The 16 kg face of a giant head has to be hung up by hand, find its exact place, and stay there while eight bolts are fitted. Two of these parts carry it, one at each temple.
- On the face: an aluminium stub 12 mm across and 22 mm long, pointing inward. Its axis slopes about 27° from the level, higher at the face.
- On the frame: a 40 mm square tube to weld to, its top about 43 mm below the point where the stub crosses the bracket, and its near side about 80 mm inward from there.
- The face must return to the same place each time, with no play, and be lifted out upward and forward.
- Load: half the face's weight.
- Two a year.

A round hole needs clearance, and clearance is play. An open vee has none: the stub settles against both flanks under the face's own weight, and lifts out the way it came.

So the flange ends in a 90° vee whose tips stand 8 mm above the stub's axis, to catch it as it is lowered. The flange is bent to about 117°, which sets it square to the sloping stub.

The part is 5 mm S235, 40 mm wide, laser cut and bent once. Its 150 mm leg spans the gap and crosses the whole tube for welding. Half the face is 78 N; at about 80 mm that makes 6.3 N m, or 38 MPa. The vee's root has a 3 mm radius, so the stub touches only the flanks.

The model, in build123d:

```python
"""Face peg bracket.

The origin is on the leg's underside, in the middle of its width, where the bend starts; z is up, and +y points outward to the face.
The leg lies on the tube along -y, and the flange leans back over it. The stub's axis crosses the flange's outer face about 43 above the origin and 5 inward.
"""

import functools
import math
from bisect import bisect
from build123d import *

BOND = 0.2
FACE_WALL = 6
FACE_EQUATOR = 100  # y at which the rows are widest
FACE_ROWS = [  # z, front y, half width, fullness across, fullness in depth
    (738, -330, 133, 2.5, 2.5), (752, -458, 193, 2.5, 2.7), (791, -496, 242, 2.45, 2.85), (852, -512, 280, 2.4, 3.05),
    (931, -544, 319, 2.4, 3.1), (1021, -597, 372, 2.5, 3.25), (1128, -644, 439, 2.6, 3.6), (1246, -678, 496, 2.65, 3.75),
    (1369, -699, 536, 2.7, 3.8), (1493, -716, 558, 2.7, 3.6), (1612, -755, 571, 2.7, 3.35), (1737, -815, 593, 2.65, 3.15),
    (1866, -839, 619, 2.6, 3.0), (2001, -834, 632, 2.6, 2.8), (2136, -810, 617, 2.65, 2.65), (2265, -773, 574, 2.7, 2.55),
    (2380, -722, 510, 2.7, 2.5), (2470, -632, 432, 2.7, 2.45), (2530, -505, 345, 2.7, 2.4), (2562, -320, 240, 2.65, 2.4)]
FACE_SWELLS = [  # x, z, half width, half height, rise
    (290, 1555, 160, 110, -112), (150, 1560, 70, 90, -22),  # eye socket, its inner corner
    (0, 840, 110, 55, 22), (0, 1218, 62, 52, 14), (92, 1186, 38, 44, 44), (58, 1146, 28, 18, -14),  # chin, nose tip, wing, nostril
    (0, 1085, 20, 36, -6), (205, 1018, 40, 34, -8)]  # philtrum, corner of the mouth
NOSE_ROWS = [(1060, 0, 70), (1100, 3, 70), (1135, 24, 72), (1170, 68, 72), (1215, 101, 70), (1260, 106, 68), (1320, 94, 66),
             (1400, 68, 64), (1500, 36, 64), (1600, 9, 66), (1680, 0, 70), (1740, 0, 70)]  # z, rise, half width
EYE_X, EYE_Z, EYE_HALF, EYE_OPEN, EYE_SLANT = 320, 1566, 142, 54, 0.28
EYEBALL, LID_STEP, LID_SOFT, LID_FOLD = (100, 70, 36), 11, 11, (44, 18, -5)  # half width, half height, rise; above the lid, half height, rise
MOUTH_Z, MOUTH_HALF, MOUTH_SMILE = 988, 190, 30
LIPS = [(42, 30, 27), (0, 17, -7), (-46, 32, 25)]  # above the mouth's line, half height, rise
CROWN_WALL, CROWN_EQUATOR, CROWN_FULL, CROWN_ORIGIN = 5, 1950, 2.37, 2400
CROWN_ROWS = [(-845, 2075, 150), (-790, 2243, 297), (-700, 2409, 422), (-570, 2543, 526), (-400, 2669, 610), (-200, 2765, 662),
              (0, 2799, 680), (200, 2769, 666), (380, 2665, 606), (520, 2502, 510), (610, 2300, 385), (660, 2098, 230)]  # y, top z, half width
CROWN_RETURN = [(-850, 24), (-620, 35), (-200, 43), (300, 70), (660, 42)]
SIDE_WALL = 5
SIDE_AT, SIDE_TURN, SIDE_RISE, SIDE_SPIN = (470, -310, 2440), 25, 36, -35  # the side panel's own plane
SIDE_TOP, SIDE_SLOPES, SIDE_RADII, SIDE_TWIST = 42, (-0.05, 0.06), (540, 660), 2350
FLANGE_TOP, FLOOR_T = 1550, 4
SKULL_WALL = 5
SKULL_HALF = 370
SKULL_RIM = 60
SKULL_BACK = 480
SKULL_DRAFT = 7
TUBE = (40, 3, 6)
BEAM_LENGTH = 300
CHEEK_Z, BROW_Z, FOREHEAD_Z, TOP_Z, NAPE_Z, CROWN_Z = 1260, 1920, 2220, 2460, 2180, 2600  # middle of each tube
PAD_H = 30
PAD_SHIM = 2
PEG = (12, 22, 2)
PEG_PLAY = 0.3
VEE_RISE = 8
BRACKET_W, BRACKET_T, BRACKET_FLANGE, BRACKET_HOLE_AT, BRACKET_HOLE, BRACKET_SLOT = 40, 5, 52, 32, 14, 8.5
BRACKET_LEGS = {"jaw": 40, "cheek": 220, "brow": 200, "forehead": 150, "temple": 150, "vertex": 240, "ear side": 240, "crown front": 170, "crown rear": 120,
                "crown flank": 160, "skull": 140, "face peg": 150, "side peg": 170}
SLOTTED_KINDS = ("ear side", "crown front", "crown rear")


def sin(a):
    return math.sin(math.radians(a))


def cos(a):
    return math.cos(math.radians(a))


def tan(a):
    return math.tan(math.radians(a))


def bell(d, half):
    return math.exp(-(d / half) ** 2)


def fair(rows, knots=None):
    """A fair curve (natural cubic spline) through rows of sizes, as a function of the knots; these are 0, 1, 2 ... if left out."""
    knots = knots or range(len(rows))
    steps = [b - a for a, b in zip(knots, knots[1:])]
    bends = []
    for column in zip(*rows):
        upper, right = [0], [0]
        for i in range(1, len(steps)):
            pivot = 2 * (steps[i - 1] + steps[i]) - steps[i - 1] * upper[-1]
            kink = 6 * ((column[i + 1] - column[i]) / steps[i] - (column[i] - column[i - 1]) / steps[i - 1])
            upper.append(steps[i] / pivot)
            right.append((kink - steps[i - 1] * right[-1]) / pivot)
        bend = [0]
        for u, r in zip(upper[::-1], right[::-1]):
            bend.insert(0, r - u * bend[0])
        bends.append(bend)

    def at(s):
        i = min(max(bisect(knots, s) - 1, 0), len(steps) - 1)
        t = (s - knots[i]) / steps[i]
        return [(1 - t) * a + t * b - t * (1 - t) * ((2 - t) * m[i] + (1 + t) * m[i + 1]) * steps[i] ** 2 / 6 for a, b, m in zip(rows[i], rows[i + 1], bends)]
    return at


def solve(f, low, high):
    """Where f changes sign between low and high."""
    start = f(low) > 0
    for _ in range(44):
        middle = (low + high) / 2
        low, high = (middle, high) if (f(middle) > 0) == start else (low, middle)
    return low


def under(skin, u, v, depth):
    """The point at that depth under a skin, and the skin's outward normal there."""
    normal = (skin(u + 1e-4, v) - skin(u - 1e-4, v)).cross(skin(u, v + 1e-4) - skin(u, v - 1e-4))
    normal = (normal * 1e6).normalized()
    return skin(u, v) - normal * depth, normal


def rounded(corners):
    """A flat face through corners (x, y, radius)."""
    points, edges = [Vector(c[0], c[1]) for c in corners], []
    arcs = [bend(points[i - 1], p, points[(i + 1) % len(points)], corners[i][2]) for i, p in enumerate(points)]
    for before, arc in zip(arcs[-1:] + arcs, arcs):
        edges.append(Edge.make_line(before[-1], arc[0]))
        if len(arc) == 3:
            edges.append(Edge.make_three_point_arc(*arc))
    face = Face(Wire(edges))
    return face if face.normal_at().Z > 0 else -face


def bend(a, b, c, radius):
    """Start, middle and end of the arc that rounds the corner b."""
    u, w = (a - b).normalized(), (c - b).normalized()
    half = u.get_angle(w) / 2
    return [b + u * (radius / tan(half)), b + (u + w).normalized() * (radius / sin(half) - radius), b + w * (radius / tan(half))] if radius else [b]


def both(half):
    """A symmetric outline from its right half."""
    return half + [(-c[0], *c[1:]) for c in half[::-1] if c[0]]


face_row, nose_row = fair(FACE_ROWS), fair([r[1:] for r in NOSE_ROWS], [r[0] for r in NOSE_ROWS])


def face_relief(x, z):
    """How far nose, eyes and lips stand before the plain egg."""
    rise = sum(h * bell(z - sz, b) * sum(bell(x - at, a) for at in {sx, -sx}) for sx, sz, a, b, h in FACE_SWELLS)
    nose, half = nose_row(min(max(z, NOSE_ROWS[0][0]), NOSE_ROWS[-1][0]))
    rise += nose * bell(x, half)
    along = abs(x) - EYE_X
    up = z - EYE_Z - EYE_SLANT * along
    lid = math.hypot(up, LID_SOFT) - EYE_OPEN * (1 - (along / EYE_HALF) ** 2) - LID_SOFT / 2
    rise += EYEBALL[2] * bell(along, EYEBALL[0]) * bell(up, EYEBALL[1]) - LID_STEP * (1 - math.tanh(lid / LID_SOFT)) / 2
    rise += LID_FOLD[2] * bell(up - EYE_OPEN * (1 - (along / EYE_HALF) ** 2) - LID_FOLD[0], LID_FOLD[1]) * bell(along, EYE_HALF)
    full = bell(x * x / MOUTH_HALF, 0.75 * MOUTH_HALF)
    above, thin = z - MOUTH_Z - MOUTH_SMILE * (1 - bell(x, 0.8 * MOUTH_HALF)), 0.55 + 0.45 * bell(x, 0.7 * MOUTH_HALF)
    return rise + full * sum(h * thin * bell(above - at * thin, b) for at, b, h in LIPS)


def face_skin(u, v):
    z, front, half, n, m = face_row(v * (len(FACE_ROWS) - 1))
    across = sin(84 * (0.72 * u + 0.28 * u ** 3))
    x = half * across
    return Vector(x, FACE_EQUATOR + (front - FACE_EQUATOR) * (1 - abs(across) ** n) ** (1 / m) - face_relief(x, z), z)


crown_row, crown_return = (fair([r[1:] for r in rows], [r[0] for r in rows]) for rows in (CROWN_ROWS, CROWN_RETURN))


def crown_skin(x, y):
    top, half = crown_row(y)
    return Vector(x, y, CROWN_EQUATOR - CROWN_ORIGIN + (top - CROWN_EQUATOR) * max(1 - abs(x / half) ** CROWN_FULL, 0) ** (1 / CROWN_FULL))


SIDE_PLANE = Plane(SIDE_AT, (sin(SIDE_TURN), cos(SIDE_TURN), 0), (cos(SIDE_RISE) * cos(SIDE_TURN), -cos(SIDE_RISE) * sin(SIDE_TURN), sin(SIDE_RISE)))
SIDE_PLANE = Plane(SIDE_PLANE.location * Rot(0, 0, SIDE_SPIN))


def side_skin(x, y):
    return Vector(x, y, SIDE_TOP + SIDE_SLOPES[0] * x + SIDE_SLOPES[1] * y - x * x / (2 * SIDE_RADII[0]) - y * y / (2 * SIDE_RADII[1]) + x * y / SIDE_TWIST)


SKULL_FOOT = FLANGE_TOP + FLOOR_T
SKULL_DEPTH = SKULL_BACK - SKULL_RIM


def pierced(outline, *openings):
    """A flat face less its openings: each a diameter or a shape, and its places."""
    with BuildSketch() as sketch:
        add(outline)
        for shape, places in openings:
            with Locations(*places):
                add(shape, mode=Mode.SUBTRACT) if isinstance(shape, Face) else Circle(shape / 2, mode=Mode.SUBTRACT)
    return sketch.face()


def rectangle(width, height, radius=0, at=(0, 0)):
    return rounded([(at[0] + x * width / 2, at[1] + y * height / 2, radius) for x, y in ((1, -1), (1, 1), (-1, 1), (-1, -1))])


def lip(width, length, radius):
    return rounded(both([(width / 2, 0, 0), (width / 2, length, radius)]))


def slot(length, width, angle=0):
    with BuildSketch() as sketch:
        SlotOverall(length, width, rotation=angle)
    return sketch.face()


def folded(thickness, base, folds=()):
    """Sheet from its flat base and its folds: (middle of the edge, way outward, angle, width, flange). The inside radius is one thickness."""
    with BuildPart() as part:
        extrude(base, thickness, dir=(0, 0, 1))
        for at, way, angle, width, flange in folds:
            axis = Axis((0, 0, 2 * thickness if angle > 0 else -thickness), (math.copysign(1, angle), 0, 0))
            with Locations(Location(at, way - 90)):
                add(Solid.revolve(Plane.XZ * rectangle(width, thickness, at=(0, thickness / 2)), abs(angle), axis))
                add(Solid.extrude(flange, (0, 0, thickness)).rotate(axis, abs(angle)))
    return part.part


TUBE_HALF = TUBE[0] / 2
JAW_Z = CHEEK_Z - TUBE_HALF - BEAM_LENGTH


def mount(spot, level, top):
    """Where a bracket that is bent up (1) or down (-1) from that level meets a shell along spot(0 to 1): its bend, its plane, and that of its flange's outer face."""
    def bracket(t):
        at, normal = spot(t)
        back, out, up = at - normal * (BOND / 2 + PAD_H + PAD_SHIM), Vector(normal.X, normal.Y).normalized(), Vector(0, 0, top)
        angle, radius = 90 + top * math.degrees(math.asin(normal.Z)), 2 * BRACKET_T
        origin = back - out * (radius * sin(angle) + BRACKET_HOLE_AT * cos(angle)) - up * (radius * (1 - cos(angle)) + BRACKET_HOLE_AT * sin(angle))
        return angle, Plane(origin, out.cross(up), up), Plane(back, out.cross(up), normal)
    return bracket(solve(lambda t: bracket(t)[1].origin.Z - level, 0, 1))


def on_shell(skin, wall, first, last, place=Plane.XY):
    """Seats for a pad inside a shell, between two (u, v)."""
    def spot(t):
        at, normal = under(skin, *(a + t * (b - a) for a, b in zip(first, last)), wall)
        return place.from_local_coords(at), place.from_local_coords(normal) - place.origin
    return spot


@functools.cache
def mounts():
    """Each kind of bracket, on the left side or on the centre line."""
    crown = Plane.XY.offset(CROWN_ORIGIN)
    wall = lambda at, normal: lambda t: (Vector(*at, 3000 * t), Vector(normal))
    skull_x = SKULL_HALF - SKULL_WALL / cos(SKULL_DRAFT) - SKULL_DEPTH / 2 * tan(SKULL_DRAFT)
    return {
        "jaw": mount(on_shell(face_skin, FACE_WALL, (0.55, 0.1), (0.55, 0.25)), JAW_Z, -1),
        "cheek": mount(on_shell(face_skin, FACE_WALL, (0.5, 0.3), (0.5, 0.45)), CHEEK_Z + TUBE_HALF, 1),
        "brow": mount(on_shell(face_skin, FACE_WALL, (0.52, 0.6), (0.52, 0.75)), BROW_Z + TUBE_HALF, 1),
        "forehead": mount(on_shell(face_skin, FACE_WALL, (0.5, 0.7), (0.5, 0.82)), FOREHEAD_Z - TUBE_HALF, -1),
        "temple": mount(on_shell(side_skin, SIDE_WALL, (-150, -120), (-150, 150), SIDE_PLANE), TOP_Z + TUBE_HALF + BRACKET_T, -1),
        "vertex": mount(on_shell(side_skin, SIDE_WALL, (170, -50), (170, 200), SIDE_PLANE), TOP_Z - TUBE_HALF, -1),
        "ear side": mount(on_shell(side_skin, SIDE_WALL, (120, -200), (120, 50), SIDE_PLANE), FOREHEAD_Z + TUBE_HALF, 1),
        "crown front": mount(on_shell(crown_skin, CROWN_WALL, (0, -680), (0, -200), crown), CROWN_Z - TUBE_HALF, -1),
        "crown rear": mount(on_shell(crown_skin, CROWN_WALL, (0, 170), (0, 540), crown), CROWN_Z - TUBE_HALF, -1),
        "crown flank": mount(on_shell(crown_skin, CROWN_WALL, (200, 0), (600, 0), crown), CROWN_Z - TUBE_HALF, -1),
        "skull": mount(wall((skull_x, SKULL_RIM + SKULL_DEPTH / 2), (cos(SKULL_DRAFT), sin(SKULL_DRAFT), 0)), SKULL_FOOT, 1),
        "nape": mount(wall((0, SKULL_BACK - SKULL_WALL), (0, 1, 0)), NAPE_Z + TUBE_HALF, 1),
        "face peg": mount(on_shell(face_skin, FACE_WALL, (0.72, 0.7), (0.72, 0.86)), FOREHEAD_Z + TUBE_HALF, 1),
        "side peg": mount(on_shell(side_skin, SIDE_WALL, (0, -120), (0, 150), SIDE_PLANE), TOP_Z + TUBE_HALF + BRACKET_T, -1)}


def bracket_flange(kind):
    if kind == "face peg":
        root, top = BRACKET_HOLE_AT - PEG[0] / 2 / sin(45), BRACKET_HOLE_AT + VEE_RISE
        return rounded(both([(BRACKET_W / 2, 0, 0), (BRACKET_W / 2, top, 1), (top - root, top, 1), (0, root, 3)]))
    hole = PEG[0] + PEG_PLAY if kind == "side peg" else slot(BRACKET_HOLE, BRACKET_SLOT, 90) if kind in SLOTTED_KINDS else BRACKET_HOLE
    return pierced(lip(BRACKET_W, BRACKET_FLANGE, 8), (hole, [(0, BRACKET_HOLE_AT)]))


def bracket_blank(kind):
    leg = BRACKET_LEGS[kind]
    return BRACKET_T, rectangle(BRACKET_W, leg, at=(0, -leg / 2)), [((0, 0), 90, mounts()[kind][0], BRACKET_W, bracket_flange(kind))]


result = folded(*bracket_blank('face peg'))
```
